The manifold surrounds a pool robot's propeller and sends the jet up into the lid's duct or out to either side.

Datum: the pump axis, which leans back 15°; z runs up it from the motor case's axis, y forward, in mm.
- Propeller: 81 across, z 67 to 84; its inlet stays open below z 71.5.
- Four posts for 3.5 screws: (±38, ±34), z 88.
- Diverter, turning 90° each way: 80.4 across, top at z 129, with a guide ring of 82.3 at z 85 to 90 and a hub of 10 that passes up to the servo.
- Servo: base at z 132.5, body 30 × 14.5, tabs 40 long, centred at x 7.5; 0.5 N m. Its cover's 3.5 screws lie at y ±13.5.
- Side ducts: 44 × 34 outside, entering to |x| 50, centred at z 108.
- Lid's duct: a notch 63 wide at y −68, z 122; the lid's inside is near z 200.

Pressure 8 kPa; 30,000 a year.

Propeller, diverter and servo must share one axis, so one moulding surrounds the first and locates the other two. PP stands pool water. A core forms the chamber, and a slide forms each side spout.

The bore is 83.2 mm just above its flared mouth and tapers slightly. It leaves about 1 mm at the blade tips and 0.3 mm round the diverter's guide ring. With the 10.4 mm hole in the roof, that gives the diverter two bearings, so the jet's side push stays off the servo.

The servo sits in a well 12 mm deep with 0.15 mm of play at each side. Its tabs take the torque as a couple of about 0.5 / 0.04 = 12.5 N, so they need no screws.

To the rear, a floor climbs from the chamber's sill and turns the jet up a riser, 56 mm wide inside. Outside, the riser fits the lid's notch. Each spout is a socket that the duct pushes into.

CAD program (FreeCAD, mm):

```python
"""Manifold. The impeller's shroud, the diverter's chamber with a spout to each side, and the riser to the lid's duct."""

import math
import FreeCAD as App
import Part
from FreeCAD import Vector

WALL = 2.5
DRAFT = 0.6
PILOT = {4.2: 3.3, 3.5: 2.8, 2.9: 2.3}  # thread-forming screws
CLEAR = {4.2: 4.8, 3.5: 4.1, 2.9: 3.4}
BOSS = {4.2: 8.6, 3.5: 7.2, 2.9: 6}
PITCH = 10.5
FRONT_COGS = 42
BELT = 3
TREAD = 3
WHEELBASE = 335
FRONT_R = FRONT_COGS * PITCH / math.tau
FRONT = (WHEELBASE / 2, FRONT_R + BELT / 2 + TREAD)
PLAY = 0.4
MODULE = 2
RING_TEETH = 52
PINION_TEETH = 14
PINION_ANGLE = 155
TOP_ROWS = [(-185, 254, 257, 259, 260, 26, 261, 262), (-150, 256, 261, 264, 268, 26, 272, 273), (-100, 257, 264, 269, 277, 28, 286, 287.5),
            (-40, 256, 266, 273, 282, 30, 291, 293), (15, 255, 267, 275, 284, 33, 294, 296), (55, 252, 265, 275, 283.5, 38, 292, 295),
            (82, 249, 266, 277, 282, 48, 288.5, 292), (102, 246, 267, 279, 282.5, 53, 286, 288), (120, 240, 259, 268, 269.5, 53, 271.5, 273),
            (135, 229, 245, 250, 250.5, 53, 251.5, 252), (150, 215, 229, 235, 235.5, 53, 236.5, 237), (165, 200, 208, 210, 210.5, 53, 211, 211.5)]
TOP_WALL = (0, -1.3, -2.7)
PUMP_TILT = 15
DRIVE_OFFSET = 34
SHROUD_R, SHROUD_Z, MANIFOLD_Z, CHAMBER_TOP, MANIFOLD_SCREW = 41.6, 71.5, 88, 130, (38, 34)
SPOUT, SPOUT_Z, SPOUT_X = (44, 34), 108, 58
RISER_X, RISER_Y, RISER_WALL, RISER_DRAFT = 28, 4.5, 3.3, 0.5
SERVO = (30, 14.5, 30)
SERVO_OFFSET = 7.5
SERVO_WELL = 12
SERVO_SCREW = 13.5
ORIGIN, UP = Vector(0, 0, 0), Vector(0, 0, 1)


def polar(r, degrees, about=(0, 0)):
    return about[0] + r * math.cos(math.radians(degrees)), about[1] + r * math.sin(math.radians(degrees))


def lean(height, draft=DRAFT):
    return abs(height) * math.tan(math.radians(draft))


def both(places):
    """Each place, and its twin on the left."""
    return [(s * p[0], *p[1:]) for p in places for s in (1, -1)]


PINION = polar(MODULE * (RING_TEETH - PINION_TEETH) / 2, PINION_ANGLE, FRONT)
BARREL = polar(DRIVE_OFFSET, PINION_ANGLE, PINION)
UNIT = App.Placement(Vector(0, *BARREL), App.Rotation(Vector(1, 0, 0), PUMP_TILT))


def strokes(points, z=0):
    """The lines (two points) and arcs (three) round corners (x, y), or (x, y, radius) where they are rounded."""
    at, corners, out = [Vector(p[0], p[1], z) for p in points], [], []
    for k, p in enumerate(points):
        a, b = (at[k - 1] - at[k]).normalize(), (at[(k + 1) % len(at)] - at[k]).normalize()
        if len(p) > 2 and p[2] > 0:
            half = a.getAngle(b) / 2
            reach = p[2] / math.tan(half)
            corners.append((at[k] + a * reach, at[k] + (a + b).normalize() * (p[2] / math.sin(half) - p[2]), at[k] + b * reach))
        else:
            corners.append((at[k],))
    for corner, after in zip(corners, corners[1:] + corners[:1]):
        if len(corner) > 1:
            out.append(corner)
        if (corner[-1] - after[0]).Length > 1e-6:
            out.append((corner[-1], after[0]))
    return out


def edge(stroke):
    return Part.makeLine(*stroke) if len(stroke) == 2 else Part.Arc(*stroke).toShape()


def ruled(lower, upper):
    """A solid through two frames, given as strokes, with flat sides and conical corners."""
    faces = [Part.Face(Part.Wire([edge(s) for s in level])) for level in (lower, upper)]
    for a, b in zip(lower, upper):
        if len(a) == 2:
            faces.append(Part.Face(Part.makePolygon([a[0], a[1], b[1], b[0], a[0]])))
        else:
            faces.append(Part.makeLine(a[0], b[0]).revolve(edge(a).Curve.Center, UP, 90))
    return Part.makeSolid(Part.makeShell(faces))


def frame(x0, x1, y0, y1, r=0):
    return [(x0, y0, r), (x1, y0, r), (x1, y1, r), (x0, y1, r)]


def oblong(w, h, r=0):
    return -w / 2, w / 2, -h / 2, h / 2, r


def pad(sides, z0, z1, draft=DRAFT):
    """A frame (x0, x1, y0, y1, r) extruded from z0 to z1, leaning in by the draft on its way."""
    x0, x1, y0, y1, r = sides
    by = lean(z1 - z0, draft)
    top = frame(x0 + by, x1 - by, y0 + by, y1 - by, r - by if r else 0)
    return ruled(strokes(frame(*sides), z0), strokes(top, z1))


def turned(profile):
    """A profile of (r, z) revolved about z, with its seam toward the riser."""
    face = Part.Face(Part.makePolygon([Vector(r, 0, z) for r, z in profile + profile[:1]]))
    return face.revolve(ORIGIN, UP, 360).rotated(ORIGIN, UP, -110)


def side_prism(points, x0, x1):
    """An outline of (y, z), extruded along x."""
    face = Part.Face(Part.makePolygon([Vector(x0, y, z) for y, z in points + points[:1]]))
    return face.extrude(Vector(x1 - x0, 0, 0))


def under(line):
    """All that lies below a line of (y, z)."""
    return side_prism([*line, (line[-1][0], -200), (line[0][0], -200)], -260, 260)


def spline(points, parameters):
    curve = Part.BSplineCurve()
    curve.interpolate(Points=points, Parameters=[float(p) for p in parameters])
    return curve.toShape()


def top_body(walls=0.0):
    """All that lies under the top's surface, so many walls below the outside."""
    sections, steps = [], [0, 40, 74, 100, 116]
    for y, rim, wing, foot, flank, half, crease, crown in TOP_ROWS:
        right, left = ([Vector(s * x, y, z) for x, z in ((150, rim), (110, wing), (76, foot), (half + 13, flank), (half, crease))] for s in (1, -1))
        low = [left[0], Vector(-150, y, 150), Vector(150, y, 150), right[0]]
        sections.append(Part.Wire([spline(right, steps), spline([right[-1], Vector(0, y, crown), left[-1]], [0, 1, 2]),
                                   spline(left[::-1], [steps[-1] - s for s in steps[::-1]]), *(Part.makeLine(a, b) for a, b in zip(low, low[1:]))]))
    return Part.makeLoft(sections, True, False, False, 8).translated(Vector(*TOP_WALL) * walls)


MANIFOLD_SCREWS = both([MANIFOLD_SCREW, (MANIFOLD_SCREW[0], -MANIFOLD_SCREW[1])])
SILL, MANIFOLD_TOP, BAFFLE_Y = MANIFOLD_Z + WALL, CHAMBER_TOP + WALL, -23
RISER_FLOOR = [(-44.5, SILL), (-75, 133)]
RISER_MOUTH = [(11, 320), (11, 227), (RISER_Y, 203), (RISER_Y, 150)]  # (y, z) on the upright robot, not along the pump's axis; the riser's sides stand back where the floor of the lid's duct swings past as the lid opens
DIVERTER_HUB = 10


def chamber():
    """The chamber, and the chamfered hole for the diverter's hub above it."""
    hub = (DIVERTER_HUB + PLAY) / 2
    return turned([(0, SHROUD_Z), (SHROUD_R + 1.6, SHROUD_Z), (SHROUD_R, SHROUD_Z + 3), (SHROUD_R - lean(CHAMBER_TOP - SHROUD_Z - 3), CHAMBER_TOP),
                   (hub + 0.5, CHAMBER_TOP), (hub, CHAMBER_TOP + 0.5), (hub, MANIFOLD_TOP), (0, MANIFOLD_TOP)])


def riser_below(drop=0.0):
    return under([(-120, 196 - drop), *((y, z - drop * (1.7 if z > SILL else 1)) for y, z in RISER_FLOOR[::-1]), (60, SILL - drop)])


def spouts(sides, end):
    """A pad from the spout's mouth inward to x = end, on the right and on the left."""
    place = App.Placement(Vector(0, 0, SPOUT_Z), App.Rotation(Vector(1, 1, 1), 120))
    draft = DRAFT if sides[1] == SPOUT[0] / 2 else -DRAFT
    right = pad(sides, SPOUT_X, end, draft).transformed(place.toMatrix())
    return [right, right.rotated(ORIGIN, UP, 180)]


outer = SHROUD_R + 2.5

riser = pad((-RISER_X - RISER_WALL, RISER_X + RISER_WALL, -90, BAFFLE_Y + RISER_WALL, 0), MANIFOLD_Z, 215, RISER_DRAFT)
riser = riser.cut(riser_below(WALL))
mouth = top_body(1.3).common(side_prism([*RISER_MOUTH, (90, 150), (90, 320)], -60, 60))
riser = riser.common(mouth.transformed(UNIT.inverse().toMatrix()))

body = turned([(0, SHROUD_Z), (outer + 0.3, SHROUD_Z), (outer + 0.5, MANIFOLD_Z), (outer, SILL), (outer - lean(MANIFOLD_TOP - SILL), MANIFOLD_TOP - 1), (outer - 1.5, MANIFOLD_TOP), (0, MANIFOLD_TOP)])
added = [riser, *spouts(oblong(SPOUT[0] + 4.4, SPOUT[1] + 4.4, 7), 25)]
removed = [chamber(), *spouts(oblong(*SPOUT, 5), 20)]

for x, y in MANIFOLD_SCREWS:
    reach = math.hypot(x, y) + 4.2
    lug = strokes([(42, -3.4), (reach, -4.2, 3.8), (reach, 4.2, 3.8), (42, 3.4)], MANIFOLD_Z)
    lug = Part.Face(Part.Wire([edge(s) for s in lug])).extrude(Vector(0, 0, WALL))
    added.append(lug.rotated(ORIGIN, UP, math.degrees(math.atan2(y, x))))
    removed.append(Part.makeCylinder(CLEAR[3.5] / 2, WALL, Vector(x, y, MANIFOLD_Z)))

seat = Vector(SERVO_OFFSET, 0, MANIFOLD_TOP)
added.append(pad(oblong(SERVO[0] + 14.6, SERVO[1] + 4.6, 2), 0, SERVO_WELL).translated(seat))
removed.append(pad(oblong(SERVO[0] + 10.3, SERVO[1] + 0.3), 0, SERVO_WELL, -DRAFT).translated(seat))
pilot = PILOT[3.5] / 2
for y in (-SERVO_SCREW, SERVO_SCREW):
    at = seat + Vector(0, y, 0)
    added.append(Part.makeCone(BOSS[3.5] / 2 + lean(SERVO_WELL), BOSS[3.5] / 2, SERVO_WELL, at))
    added.append(pad(oblong(2, 10), 0, SERVO_WELL - 1).translated(at))
    removed.append(turned([(0, SERVO_WELL + 0.4), (pilot + 0.4, SERVO_WELL + 0.4), (pilot + 0.4, SERVO_WELL), (pilot, SERVO_WELL - 0.4), (pilot, 0.5), (0, 0.5)]).translated(at))

removed.append(pad((-RISER_X, RISER_X, -100, BAFFLE_Y, 0), SILL, 220, -RISER_DRAFT).cut(riser_below()))

manifold = body.multiFuse(added)
for tool in removed:
    manifold = manifold.cut(tool)

result = manifold.removeSplitter()
Part.show(result)
```
